Needed 120 times a year, this is the bearing housing at the driven end of a twin-belt linear unit. Heights are from the mounting face, sideways sizes from the middle. The profile's end is 160 mm wide, with M6 threads in the middle at heights 15 and 50, and 6 mm dowels at 73.5 and height 19.5. The shaft's axis lies crosswise at height 32.5, 50 mm beyond the profile. It runs in two sealed bearings, 15 x 32 x 9 mm, each loaded with about 850 N at peak drive force, before the belts' pretension. Two pulleys, 54 wide and 53 in diameter, sit 40 to each side and go in from the outer end. The 19.05 mm shaft enters from the side with its keys fitted, which reach a radius of 12. A motor's coupling housing, 100 x 65 mm, may go on either side: M5 screws 43 along and 20 up and down from the axis, and 6 mm dowels 43 along on it. It passes on 43 N m.

Bearings, pulleys and motor must share one axis, so everything is cut in one block of 6061-T6, 160 x 65 x 100 mm, milled from both ends and bored from both sides.

Two 56 x 59 mm windows take the pulleys. They leave 12 mm side walls. Each bearing seat is 31.98 mm in diameter for a press fit and 9.5 deep, which leaves a 2.5 mm shoulder behind the ring. The hole between the seats is 26 mm, so the shaft passes with its keys standing 12 mm from the axis. A 0.5 mm chamfer leads each bearing in.

Both sides have the same four M5 threads and two dowel holes, so one block suits either hand of motor. They go through the full 12 mm wall. The profile's dowels run across them near one end; at height 19.5 they pass 1.5 mm clear of the lower M5 thread.

CAD program (CadQuery, mm):

```python
"""Beam end block. The drive's bearing housing; two dowels centre the coupling housing on either side."""

import cadquery as cq

BOTH = (-1, 1)
CLEAR = {3: 3.4, 4: 4.5, 5: 5.5, 6: 6.6, 8: 9}  # ISO 273 clearance holes
SHORT_DOWEL = (6, 16)
FIT, LEAD_IN = 0.02, 0.5  # a reamed or bored hole is so much under size to press, or over size to slide; chamfer at seats and shaft ends


def grid(xs, ys, zs):
    return [(x, y, z) for x in xs for y in ys for z in zs]


def pair(half, middle=0):
    return (middle - half, middle + half)


def holes(plane, points, d, depth):
    """Holes that enter at the points and run that way. A hole at a thread's major diameter is tapped."""
    return plane.pushPoints(points).circle(d / 2).extrude(depth)


WIDE, MAST_W, MAST_BACK = 160, 80, -24  # widths of this twin-belt unit and of a narrower one with a single belt, which shares this code; height of that one's back
TRACK = 40
AXLE_Z = 32.5
END_L = 100
END_H = 65
END_SCREWS = {WIDE: [(0, 15), (0, 50)], MAST_W: [(-22, -10), (22, -10)]}  # (y, z)
END_DOWEL_IN, END_DOWEL_Z, DOWEL_HOLE = 6.5, 19.5, 10  # dowels between profile and end block: from the side, height, depth of their holes
WINDOW_W, WINDOW_H, WINDOW_R = 56, 59, 6  # pulley room in an end block
BEARING = (15, 32, 9)  # 6002-2RS
BEARING_SEAT, BEARING_IN, SHAFT_HOLE = BEARING[1] - FIT, BEARING[2] + LEAD_IN, 26  # a bearing's seat, N7, and its depth; way for the keyed shaft
HOUSING_SCREWS = grid(pair(43), pair(20), [0])
HOUSING_DOWELS = grid(pair(43), [0], [0])


def tracks(width):
    return pair(TRACK) if width == WIDE else (0,)


def back(width):
    return 0 if width == WIDE else MAST_BACK


def end_dowels(width):
    return [(y, END_DOWEL_Z) for y in pair(width / 2 - END_DOWEL_IN)]


def end_block_body(width):
    """What both ends of a unit share, about the pulleys' axis; the profile is at -x."""
    windows = (
        cq.Workplane("YZ", origin=(0, 0, AXLE_Z))
        .pushPoints([(y, 0) for y in tracks(width)])
        .box(WINDOW_W, WINDOW_H, END_L)
        .edges("|X")
        .fillet(WINDOW_R)
    )
    profile_side = cq.Workplane("YZ", origin=(-END_L / 2, 0, 0))
    return (
        cq.Workplane("XY", origin=(0, 0, back(width)))
        .box(END_L, width, END_H - back(width), centered=(True, True, False))
        .cut(windows)
        .cut(holes(profile_side, END_SCREWS[width], CLEAR[6], END_L))
        .cut(holes(profile_side, end_dowels(width), SHORT_DOWEL[0] + FIT, DOWEL_HOLE))
    )


width = WIDE

wall = width / 2 - tracks(width)[-1] - WINDOW_W / 2
end = end_block_body(width)
end = end.cut(holes(cq.Workplane("XZ", origin=(0, width / 2, AXLE_Z)), [(0, 0)], SHAFT_HOLE, width))
for s in BOTH:
    side = cq.Workplane("XZ", origin=(0, s * width / 2, AXLE_Z))
    end = (
        end.cut(holes(side, [(0, 0)], BEARING_SEAT, s * BEARING_IN))
        .cut(holes(side, HOUSING_SCREWS, 5, s * wall))
        .cut(holes(side, HOUSING_DOWELS, SHORT_DOWEL[0] - FIT, s * wall))
    )

result = (
    end.faces("<Y or >Y")
    .edges("%CIRCLE")
    .edges(cq.selectors.RadiusNthSelector(-1))
    .chamfer(LEAD_IN)
)
```
